This is the middle bone of a robotic finger; it also houses the motor for the fingertip joint. Datum: its own joint axis y, x toward the tip, z to the back.

- Own joint: 3.4 mm hexagon shaft, 0.75 N m peak, -25 to 90 degrees. It carries a 3 mm thick wheel in a shield of 4.5 mm outer radius. The fork round them, the gear head, is 6.2 mm wide; its nose ends at x 4.1, above z 3.6, and the worm's thrust ring behind it comes down to z 2.9 at x 3.2.
- Next axis: x 31.
- Gearmotor: 12 mm across, axis at z 6, with 15 mm of can behind a flange that seats at x 25.7. Flange holes at (y, z) (7.3, 6), (-6.7, 2.4). It gives off 0.6 W and has solder pins toward +y.
- Circuit board: inner face at y 6.7, holes at x 13.7 and 24.1, z -2.2.
- Next wheel's shield: seat at z -4.2, hole at x 23.5.
- Silicone sleeve round the part: a window 12.4 mm wide leaves the back bare from x 12.1.
- The finger stays within 27 mm across.
- 500 a year.

The motor decides the shape: a 12.03 mm bore, 15.3 mm deep, with only 0.6 mm of wall over the back to keep the finger slim. I mill it from 7075-T6, which is strong enough for the thin tongue and carries the motor's heat outward. Eight ribs on the back shed that heat, and the whole is anodised black.

The tongue is 5.8 mm thick, with a 3.1 mm slot for wheel and shield and a broached hexagon through both cheeks. Its back is hollowed to z 1.2, so that it can stretch back 25 degrees under the fork's nose. At the hollow the two cheeks measure 2.7 x 4.5 mm together, and 0.75 N m gives about 82 MPa.

The board stands on two bosses 1.1 mm off the side face, over a slot for the motor's pins. All screws are M1.6, tapped into the metal round the bore. The tap drill for the shield's screw just breaks into the bore, so the burr must come off there before the motor goes in.

The part in build123d (millimetres):

```python
"""Middle barrel."""

import math
from types import SimpleNamespace
from build123d import *

PROXIMAL = 41
MIDDLE = 31
SMALL = SimpleNamespace(  # the fifteen drives in the digits, 64 x 17 = 1088:1; at friction 0.1 the peak takes 123 of the gearmotor's 160 N mm
    module=0.4, teeth=17, worm_d=5.2, worm_l=3.8, centres=6, face=3, rim=7.9, hub=3, hex=3.4, corners=3.85, journal=3, bearing=4.5, gap=3.1, shoulder=2.9, ends=(-5.4, 5.4),
    motor_d=12, motor_l=15.8, motor_x=-4.5, chamber=6.3, axle=2.5, flat=1, race=4.1, balls=9, rated=0.25, peak=0.75, speed=200)
MOTOR_FLANGE, MOTOR_ROOM = 0.8, 0.3  # the gear head's two screws pass through its flange, which takes thrust and torque and clocks the pins
CAN_PLAY = 0.03
LEAD_IN = 0.2
HEX_PILOT, HEX_LEAD, HEX_CORNER = 0.1, 0.4, 0.2  # hexagon holes: broached with round corners from a drill 0.1 under the flats, and countersunk
PITCHES = {1.6: 0.35, 2: 0.4, 2.5: 0.45, 3: 0.5, 4: 0.7}
FLANGE_LOW = 4.4
EARS = [(7.3, 6, 1.4), (-6.7, 2.4, 1.4)]
TONGUE_HALF, TONGUE_R, TONGUE_SKIRT, WHEEL_SLOT, WHEEL_ROOM = 2.9, 3.3, 1, 3.1, 5.5
NECK_START, NECK_FLOOR, NECK_R = 4.1, 1.2, 1.7  # the hollow in a tongue's back clears the thrust ring, and its floor stops on the gear head's nose
SHIELD_R = 4.2
SHIELD_SCREW = -7.5
SHIELD_FOOT = 4.4
BARREL_START, BARREL_HALF, BARREL_LOW, BARREL_R, BARREL_WALL = 8, 8, -5.2, 7, 0.6  # underside and shoulder stand proud of the boards and take the grasp
BARREL_FACE, MOTOR_R = SMALL.motor_x - MOTOR_FLANGE, SMALL.motor_d / 2 + BARREL_WALL
BARREL_TOP, SEAT_L = SMALL.centres + MOTOR_R, SMALL.motor_l - MOTOR_FLANGE + MOTOR_ROOM
RECESS = 5.6  # side face under the joint board
RIB_TOP, RIB_CROWN, RIB_HALF, RIB_PITCH, RIB_GAP, RIB_GAPS, RIB_BLEND = 13.7, 10, 5.9, 1.55, 0.7, 7, 2.5
RIB_START = {PROXIMAL: 9.5, MIDDLE: 14.5}
RIB_SLOTS = [((k - (RIB_GAPS - 1) / 2) * RIB_PITCH, floor) for k, floor in enumerate((11.9, 12.45, 12.65, 12.65, 12.65, 12.45, 11.9))]
BOARD_GAP = 1.1
BOARD_SCREWS, BOARD_SCREW_Z, BOSS_D = (-17.3, -6.9), -2.2, 3  # the screws centre the angle chip within 0.07
PIN_SLOT, PIN_SLOT_END = 2.7, 3.8
CUT = Mode.SUBTRACT


def front(x):
    """Sketch plane (y, z) at x; it extrudes toward +x."""
    return Plane.YZ.offset(x)


def side(y):
    """Sketch plane (x, z) at y; it extrudes toward -y."""
    return Plane.XZ.offset(-y)


def plan(z):
    """Sketch plane (x, y) at z; it extrudes toward +z."""
    return Plane.XY.offset(z)


def closed(corners):
    """A face from corners that are a point, the three points of an arc, or more on a spline, joined by lines."""
    edges = []
    for this, following in zip(corners, corners[1:] + corners[:1]):
        if len(this) > 2:
            edges.append(Edge.make_three_point_arc(*this) if len(this) == 3 else Edge.make_spline(this))
        if (following[0] - this[-1]).length > 1e-6:
            edges.append(Edge.make_line(this[-1], following[0]))
    face = Face(Wire(edges))
    return face if face.normal_at().Z > 0 else -face


def outline(points, radius=0):
    """A polygon; a third number rounds that corner."""
    corners = []
    for before, this, after in zip(points[-1:] + points[:-1], points, points[1:] + points[:1]):
        p, r = Vector(this[:2]), this[2] if len(this) > 2 else radius
        u, v = (Vector(before[:2]) - p).normalized(), (Vector(after[:2]) - p).normalized()
        half = math.radians(u.get_angle(v)) / 2
        corners.append([p + u * (r / math.tan(half)), p + (u + v).normalized() * (r / math.sin(half) - r), p + v * (r / math.tan(half))] if r else [p])
    return closed(corners)


def polar(r, angle):
    return Vector(r * math.cos(angle), r * math.sin(angle))


def belt(circles):
    """The outline that runs anticlockwise round circles (x, y, r); a negative radius is a hollow, 0 a corner."""
    normals = [math.atan2(b[1] - a[1], b[0] - a[0]) - math.acos((a[2] - b[2]) / math.dist(a[:2], b[:2])) for a, b in zip(circles, circles[1:] + circles[:1])]
    corners = []
    for (x, y, r), enter, leave in zip(circles, normals[-1:] + normals[:-1], normals):
        turn = (leave - enter) % math.tau - (math.tau if r < 0 else 0)
        corners.append([Vector(x, y) + polar(r, enter + turn * k / 2) for k in range(3 if r else 1)])
    return closed(corners)


def rectangle(u0, u1, v0, v1, radius=0):
    return outline([(u0, v0), (u1, v0), (u1, v1), (u0, v1)], radius)


def disc(u, v, d):
    return Face(Wire.make_circle(d / 2, Plane((u, v, 0))))


def hexagon(flats, u=0, v=0, radius=0):
    return outline([tuple(Vector(u, v) + polar(flats / math.sqrt(3), k * math.pi / 3))[:2] for k in range(6)], radius)


def turned(profile, at=(0, 0, 0), axis=(0, 0, 1), mode=Mode.ADD):
    """Revolves a profile of (radius, length) about an axis."""
    revolve(Plane(at, z_dir=axis).location * (Plane.XZ * outline(profile)), Axis(at, axis), mode=mode)


def bore(at, into, d, depth, lead=0):
    """A flat-bottomed hole, with a lead-in chamfer if asked."""
    mouth = [(d / 2 + lead, 0), (d / 2, lead)] if lead else [(d / 2, 0)]
    turned([(0, 0), *mouth, (d / 2, depth), (0, depth)], at, into, CUT)


def tap(holes):
    """Tapped holes (at, into, size, depth), each with its tap drill's run-out."""
    for at, into, d, depth in holes:
        core, deep = (d - PITCHES[d]) / 2, depth + 2 * PITCHES[d]
        turned([(0, 0), (d / 2, 0), (d / 2, depth), (core, depth), (core, deep), (0, deep + core * math.tan(math.radians(20)))], at, into, CUT)


def hexagon_hole(size, at, into, depth):
    """A broached hole for a joint's shaft; its countersunk mouth turns the shaft's corners into line."""
    bore(at, into, size.hex - HEX_PILOT, depth, HEX_LEAD)
    extrude(Plane(at, (1, 0, 0), into) * hexagon(size.hex, radius=HEX_CORNER), depth, mode=CUT)


def shoulder():
    """Corners and circles (y, z, r) of the step over a joint board, and of the ear above it."""
    y, _, r = EARS[0]
    return [(y + r, FLANGE_LOW, 0), EARS[0], (0, SMALL.centres, MOTOR_R)]


def tongue():
    """Two cheeks that straddle the wheel and its shield; the neck is hollowed for 25 degrees of overstretch."""
    end = BARREL_START + 1
    hollow = [(x, NECK_FLOOR + NECK_R, -NECK_R) for x in (BARREL_START - NECK_R, NECK_START)]
    neck = belt([(0, 0, TONGUE_R), (0, -TONGUE_SKIRT, TONGUE_R), (WHEEL_ROOM, -TONGUE_R, 0), (end, -TONGUE_R, 0), (end, 4, 0), (BARREL_START, 4, 0), *hollow])
    extrude(side(TONGUE_HALF) * neck, 2 * TONGUE_HALF)
    extrude(plan(-5) * rectangle(-6, WHEEL_ROOM, -WHEEL_SLOT / 2, WHEEL_SLOT / 2, 1.3), 10, mode=CUT)
    hexagon_hole(SMALL, (0, TONGUE_HALF, 0), (0, -1, 0), 2 * TONGUE_HALF)


BARREL_BACK = (BARREL_R - BARREL_HALF, BARREL_TOP - BARREL_R, BARREL_R)


def barrel_section():
    return belt([(RECESS, BARREL_LOW, 0), (RECESS, FLANGE_LOW, 0), *shoulder(), BARREL_BACK, (5 - BARREL_HALF, BARREL_LOW + 5, 5)])


def point(frame, *p):
    return [round(v, 4) for v in (frame * Pos(*p)).position]


def toward(frame, *v):
    return [round(c, 6) for c in ((frame * Pos(*v)).position - frame.position).normalized()]


def board_taps(drive, face):
    return [(point(drive, x, face + BOARD_GAP, BOARD_SCREW_Z), toward(drive, 0, -1, 0), 1.6, 3.2) for x in BOARD_SCREWS]


def barrel_taps(drive):
    ears = [(point(drive, BARREL_FACE, y, z), toward(drive, -1, 0, 0), 1.6, 3.3) for y, z, _ in EARS]
    return [*ears, *board_taps(drive, RECESS), (point(drive, SHIELD_SCREW, 0, -SHIELD_R), toward(drive, 0, 0, 1), 1.6, 3.6)]


def board_bosses(drive, face):
    extrude([drive * (side(face + BOARD_GAP) * disc(x, BOARD_SCREW_Z, BOSS_D)) for x in BOARD_SCREWS], BOARD_GAP + 0.2)


def motor_seat(drive):
    """Bore for a gearmotor, slot for its pins, and the seats of its board and of its wheel's shield."""
    r, seat = PIN_SLOT / 2, SHIELD_FOOT / 2 + 0.3
    board_bosses(drive, RECESS)
    bore(point(drive, BARREL_FACE, 0, SMALL.centres), toward(drive, -1, 0, 0), SMALL.motor_d + CAN_PLAY, SEAT_L, LEAD_IN)
    slot = belt([(x, FLANGE_LOW - r, r) for x in (SMALL.motor_x - SMALL.motor_l + r, SMALL.motor_x)])
    extrude(drive * (side(RECESS) * slot), RECESS - PIN_SLOT_END, mode=CUT)
    extrude(drive * (plan(BARREL_LOW) * belt([(SHIELD_SCREW, 0, seat), (SMALL.motor_x, 0, seat)])), -SHIELD_R - BARREL_LOW, mode=CUT)
    tap(barrel_taps(drive))


def ribs(length, *stretches):
    """Cooling ribs on the back, bare in the sleeve's window, and blended into each stretch (section, from, to) of the barrel."""
    start, run = front(RIB_START[length]), length + BARREL_FACE - RIB_START[length]
    edge = RIB_TOP - RIB_CROWN + math.sqrt(RIB_CROWN ** 2 - RIB_HALF ** 2)
    crown = closed([[Vector(-RIB_HALF, 9)], [Vector(RIB_HALF, 9)], [Vector(RIB_HALF, edge), Vector(0, RIB_TOP), Vector(-RIB_HALF, edge)]])
    for body, x0, x1 in stretches:
        joined = (body + crown).face()
        feet = [v for v in joined.vertices() if math.isclose(abs(v.X), RIB_HALF, abs_tol=1e-4) and SMALL.centres < v.Y < edge - 0.1]
        extrude(front(x0) * joined.fillet_2d(RIB_BLEND, feet), x1 - x0, dir=(1, 0, 0))
    extrude([start * rectangle(y - RIB_GAP / 2, y + RIB_GAP / 2, floor, RIB_TOP + 1) for y, floor in RIB_SLOTS], run, mode=CUT)


with BuildPart() as part:
    tongue()
    extrude(front(BARREL_START) * barrel_section(), MIDDLE + BARREL_FACE - BARREL_START)
    ribs(MIDDLE, (barrel_section(), RIB_START[MIDDLE], MIDDLE + BARREL_FACE))
    motor_seat(Pos(MIDDLE, 0, 0))

result = part.part
```
